Design the toothed wheel that carries a pallet chain round each end of a magazine loop. The chain is 12B-1: 19.05 mm pitch, 12.07 mm rollers and 11.7 mm between the inner plates, with a pallet every 15 links, and a quarter turn must move the loop by exactly one pallet. The wheel lies flat on a shaft flange 60 mm across, with a 25 mm spigot 8 mm high and six M6 threads on a 44 mm circle. The drive gives 100 N·m, at peak 160 N·m, at low speed among chips and coolant; 120 wheels are needed a year.

Fifteen links per quarter turn means 60 teeth, and with 19.05 mm pitch that sets a pitch circle of 364 mm. At 160 N·m the chain pull is 160 / 0.182 = 880 N, spread over many teeth.

The wheel is a flat 10 mm disc of C45, laser-cut with its teeth. That thickness leaves about 0.8 mm a side between the chain's inner plates. Tooth gaps have a radius of 6.16 mm, just over the roller's, and the tips stand 3.5 mm above the pitch circle.

No hub is needed, because the shaft has a flange. The 25 mm bore is reamed to centre on the spigot, and six 6.6 mm holes take the screws. With 9 kN of preload each and 0.15 friction, they hold 6 × 9,000 × 0.15 × 0.022 = 178 N·m, just above the peak.

The part in build123d (millimetres):

```python
"""Sprocket. Tooth gaps for a 12B chain."""

import math
from collections import namedtuple
from build123d import *

Metric = namedtuple("Metric", "pitch clear head key flats nut")
METRIC = {3: Metric(0.5, 3.4, 5.5, 2.5, 5.5, 2.4), 4: Metric(0.7, 4.5, 7, 3, 7, 3.2), 5: Metric(0.8, 5.5, 8.5, 4, 8, 4.7),
          6: Metric(1, 6.6, 10, 5, 10, 5.2), 8: Metric(1.25, 9, 13, 6, 13, 6.8), 10: Metric(1.5, 11, 16, 8, 16, 8.4),
          12: Metric(1.75, 13.5, 18, 10, 18, 10.8), 16: Metric(2, 17.5, 24, 14, 24, 14.8)}
LINK = 19.05
TEETH = 60
ROLLER_D = 12.07
CHAIN_R = LINK / 2 / math.sin(math.pi / TEETH)
SPROCKET_T, SPROCKET_TIP, SPROCKET_BOLT_R = 10, 3.5, 22
SHAFT_D = 25
CUT = Mode.SUBTRACT


def ring(radius, count, start=0):
    return [(radius * math.cos(a), radius * math.sin(a)) for a in (math.radians(start + k * 360 / count) for k in range(count))]


def holes(d, points):
    """Round holes in a sketch."""
    with Locations(*points):
        Circle(d / 2, mode=CUT)


seat_r, lean, rise = 0.51 * ROLLER_D, math.radians(20), 2 * SPROCKET_TIP
flank = (CHAIN_R - seat_r * math.sin(lean), seat_r * math.cos(lean))
mouth = (CHAIN_R + rise, seat_r / math.cos(lean) + rise * math.tan(lean))
with BuildSketch() as gap:
    with BuildLine():
        ThreePointArc(flank, (CHAIN_R - seat_r, 0), (flank[0], -flank[1]))
        Polyline((flank[0], -flank[1]), (mouth[0], -mouth[1]), mouth, flank)
    make_face()
with BuildPart() as sprocket:
    with BuildSketch():
        Circle(CHAIN_R + SPROCKET_TIP)
        with PolarLocations(0, TEETH):
            add(gap.sketch, mode=CUT)
        holes(SHAFT_D, [(0, 0)])
        holes(METRIC[6].clear, ring(SPROCKET_BOLT_R, 6))
    extrude(amount=SPROCKET_T)

result = sprocket.part
```
